A window-cleaning robot needs a rating plate on its underside, where the user finds it when the robot is turned over.

- It carries the type, electrical rating and serial number in a printed area of at least 30 x 9 mm.
- It goes on a flat, smooth PC-ABS floor. From the floor's centre, an air grille reaches out to a radius of 34 mm, and the floor's edge runs straight at 55 mm. The plate sits between the two without covering any of the grille.
- The floor rides 5 mm above the glass, and nothing may catch on the pane.
- Damp air with cleaning fluid flows past it, and users wipe it with a cloth.
- 50,000 are needed a year.

The space between grille and floor edge is 21 mm at its narrowest, so a plate of 36 x 11 mm fits with room on both sides and still holds the 30 x 9 mm of print. Centred 43 mm from the floor's centre, it stays 3.5 mm clear of the grille and 6.5 mm from the edge.

It is self-adhesive PET film, which doesn't soften in water as paper would. At 0.2 mm thick it takes almost nothing from the 5 mm over the glass, so the floor needs no recess for it.

The outline is die cut in one stroke. Its corners have a radius of 1.5 mm, because a sharp corner is the first place that a wiping cloth lifts.

The model, in CadQuery:

```python
"""Label, about its own centre, which lies 43 from the floor's centre. The printed face is at z = 0, toward the glass; the adhesive face is at z = LABEL_T, on the floor."""

import cadquery as cq

LABEL_W = 36
LABEL_L = 11
LABEL_T = 0.2

label = (
    cq.Workplane("XY")
    .rect(LABEL_W, LABEL_L)
    .extrude(LABEL_T)
    .edges("|Z")
    .fillet(1.5)
)

result = label
```
